Please design the front of a flat storage pouch for the back of a camping wagon. It holds a phone, keys and papers, and people will overfill it.

It is sewn to a flat back panel, 502 mm wide and 238 high, which hangs on the frame. Measure from the middle of that panel's lower edge. A coil zip 290 mm long on 16 mm tape lies level with its centreline 186 mm up; its chain needs a 6 mm opening. A hand strap, 210 × 18 mm, is sewn on level at 142 mm up. Leave at least 8 mm of back panel free all round, since hanging loops are sewn along its edges.

The pouch may stand off the panel by up to 25 mm. It sees rain, sun and grit. We need 2,000 a year, sewn in our own shop.

A flat patch would hold little and strain its seam when filled, so the pouch gets depth from its own cloth. One blank of 1 mm coated fabric makes the face and all its sides. It is cut on a steel-rule die, which repeats the many short edges exactly.

The face is 352 × 176 mm and stands 18 mm off the panel. Gussets slope down from it at 45° to a foot of 380 × 204 mm, which starts 10 mm above the panel's lower edge. The corners are cut off by 24 mm, so each corner becomes two gentle turns with small darts, easier to sew than one square box corner. An 8 mm seam allowance turns under all round, out of sight.

The zip's slit is 274 × 6 mm. It is 16 mm shorter than the zip, so 8 mm at each end is sewn down. It sits 14 mm below the face's top edge, which keeps nearly the whole depth usable.

Nothing covers the slit, and a plain coil zip would let rain through to the phone and papers. The zip is therefore a water-repellent coil zip with film-coated tape, 290 mm long on 16 mm tape, which fits the same slit. It is sewn in behind the face with its film outward, so that the film's edges meet over the coil and shed the rain. It isn't watertight: a little water can still get in at the slider and the stitches.

The model, in CadQuery:

```python
"""Rear pouch. The bag's front, with the slit for its zip.
x runs from the back panel's middle and y upward, with the panel's lower edge at y = 252; z points out from the panel's face."""

import cadquery as cq
from math import cos, pi, radians, sin, tan

CLOTH = 1
ALLOWANCE = 8
BULGE_W = 380
BULGE_Z = (262, 466)
BULGE = 18
BULGE_CORNER = 24
ZIP = (290, 16, 6)  # water-repellent coil zip, sewn in with its film outward
ZIP_Z = 438


def fold(frame, span, t, r, angle, length, growth):
    """Turns a sheet down by the angle and adds a flat, whose ends grow along the fold. The frame lies in the middle of the sheet's edge, x along it and y outward; gives the folded sheet and its new edge."""
    (x0, x1), drop = span, r + t / 2
    bend = (
        cq.Workplane(cq.Plane(frame * cq.Plane.XZ().location))
        .moveTo((x0 + x1) / 2, 0)
        .rect(x1 - x0, t)
        .revolve(angle, (0, -drop), (-1, -drop))
    )
    frame = (
        frame
        * cq.Location((0, 0, -drop))
        * cq.Location((0, 0, 0), (1, 0, 0), -angle)
        * cq.Location((0, 0, drop))
    )
    flat = (
        cq.Workplane(cq.Plane(frame))
        .polyline([(x0, 0), (x1, 0), (x1 + growth[1], length), (x0 - growth[0], length)])
        .close()
        .extrude(t / 2, both=True)
    )
    return bend.union(flat), frame * cq.Location((0, length, 0)), (x0 - growth[0], x1 + growth[1])


def gusset_length(depth, t, r, slope):
    return (depth - 2 * t - 2 * r) / sin(radians(slope))


def bellows(corners, depth, t, r, slope):
    """A panel that stands off the cloth at z = 0. At each edge a gusset slopes down, and its seam allowance is turned under; at the corners the gussets meet in darts."""
    body = cq.Workplane("XY", origin=(0, 0, depth - t)).polyline(corners).close().extrude(t)
    corners, length = [cq.Vector(*p, 0) for p in corners], gusset_length(depth, t, r, slope)
    ways = [(b - a).normalized() for a, b in zip(corners, corners[1:] + corners[:1])]
    for k, way in enumerate(ways):
        start, end = corners[k], corners[(k + 1) % len(corners)]
        insides = [pi - way.getAngle(ways[n % len(ways)]) for n in (k + 1, k - 1)]
        mitres = [1 / tan(inside / 2) for inside in insides]
        frame = cq.Plane(origin=(end.x, end.y, depth - t / 2), xDir=way * -1, normal=(0, 0, 1)).location
        span = (0, (end - start).Length)
        gusset, frame, span = fold(frame, span, t, r, slope, length, [length * cos(radians(slope)) * m - t for m in mitres])
        seam, _, _ = fold(frame, span, t, r, 180 - slope, ALLOWANCE, [-ALLOWANCE * m for m in mitres])
        body = body.union(gusset).union(seam)
    return body


r, slope, cut = 3, 45, BULGE_CORNER
side = gusset_length(BULGE, CLOTH, r, slope) * cos(radians(slope)) + r + CLOTH
x, low, high = BULGE_W / 2 - side, BULGE_Z[0] + side, BULGE_Z[1] - side
half = [(x - cut, low), (x, low + cut), (x, high - cut), (x - cut, high)]
piece = bellows(half + [(-a, b) for a, b in half[::-1]], BULGE, CLOTH, r, slope)
slit = (
    cq.Workplane("XY", origin=(0, ZIP_Z, BULGE))
    .rect(ZIP[0] - 2 * ALLOWANCE, ZIP[2])
    .extrude(-CLOTH)
    .edges("|Z")
    .fillet(1)
)

result = piece.cut(slit)
```
